- Purpose: draws a robot hand onto its quick changer and holds it there; turned by hand, often with oily gloves.
- Datum: the parting face of the two halves, z = 0.
- Arm's half, below: a 63 mm neck with a 66 mm collar from z = −2 to 0. The ring slides up over the neck.
- Hand's half, above: an M68 × 1 outside thread from z = 0 to 4.5, then a 63 mm neck up to the hand's body at z = 10. It is of bare 6061-T6.
- Room: z = −15 to 10, and 90 mm across.
- Load: 5.5 N m tries to tilt the halves apart.
- Must not work loose on a moving arm, and must not spoil the thread that it locks on.
- Quantity: 60 a year.

The ring is a nut with a lip. The thread climbs the hand's half while the lip pulls on the collar from below. I turn and thread it from 6061-T6 in one holding, so that lip and thread run true, and anodise it.

The lip is 2 mm thick with a 63.3 mm bore. It passes the neck and takes hold of 1.35 mm of the collar all round. Tilting adds about 5,500 / 66 = 83 N at the rim, which is small for both lip and thread. A 68.4 mm relief between them clears the collar and lets the threading tool run out.

The outside is 78 mm across and 9 mm high. Twelve flutes, 1.3 mm deep, give an oily glove its hold and leave 3.7 mm of wall over the thread. An M3 hole on a land between two flutes takes a set screw with a nylon tip, which spares the mating thread. A brass tip would bruise it, since brass is no softer than 6061-T6.

CAD program (build123d, mm):

```python
"""Coupling ring. The parting face, the brief's z = 0, lies at z = FLANGE_Z = 92 here."""

from math import cos, radians, sin
from build123d import *

AXIS_Z = 190
LEAD = 0.3  # lead-in chamfer
FLANGE_Z = AXIS_Z - 98
NECK_D = 63
RING_D, RING_UNDER, RING_TOP, FLUTES, FLUTE_D, FLUTE_DEPTH = 78, 88, 97, 12, 20, 1.3
RING_M = 68
COLLAR_T = 2
LOCK_ANGLE, LOCK_Z = 105, 94.3  # the ring's set screw, at the back
LOCK_D = 3  # thread, major diameter
LOCK_L = 5  # length with the tip
X = Vector(1, 0, 0)


def circle_of(pcd, angles):
    return [(pcd / 2 * cos(radians(a)), pcd / 2 * sin(radians(a))) for a in angles]


def on_level(z, spots=((0, 0),)):
    return [(x, y, z) for x, y in spots]


def half_section(*steps):
    """The section of a round piece from (diameter, z) corners."""
    with BuildSketch(Plane.XZ) as section:
        Polygon(*[(d / 2, z) for d, z in steps], align=None)
    return section.sketch


def sink(points, out, steps, mode=Mode.SUBTRACT):
    """A round feature of (diameter, depth) corners at each point of a face that looks toward out."""
    corners = [(0, steps[0][1]), *steps] + ([(0, steps[-1][1])] if steps[-1][0] else [])
    tool = Solid.revolve(Face(Wire.make_polygon([(d / 2, 0, -depth) for d, depth in corners])), 360, Axis.Z)
    add([tool.moved(Location(Plane(p, z_dir=out))) for p in points], mode=mode)


def bored(points, out, d, depth, lead=0.0):
    """A hole with a flat floor, or one that runs through."""
    sink(points, out, [(d + 2 * lead, 0), (d, lead), (d, depth)] if lead else [(d, 0), (d, depth)])


lip, bore = FLANGE_Z - COLLAR_T, NECK_D + 0.3
with BuildPart() as ring:
    revolve(half_section(
        (bore, RING_UNDER), (RING_D - 1, RING_UNDER), (RING_D, RING_UNDER + 0.5), (RING_D, RING_TOP - 0.5), (RING_D - 1, RING_TOP),
        (RING_M + 0.6, RING_TOP), (RING_M, RING_TOP - LEAD), (RING_M, FLANGE_Z - 0.2), (RING_M + 0.4, FLANGE_Z - 0.2), (RING_M + 0.4, lip), (bore, lip)), Axis.Z)
    with PolarLocations(RING_D / 2 + FLUTE_D / 2 - FLUTE_DEPTH, FLUTES):
        Cylinder(FLUTE_D / 2, 2 * RING_TOP + 2, mode=Mode.SUBTRACT)
    bored(on_level(LOCK_Z, circle_of(RING_D, [LOCK_ANGLE])), X.rotate(Axis.Z, LOCK_ANGLE), LOCK_D, LOCK_L + 1)

result = ring.part
```
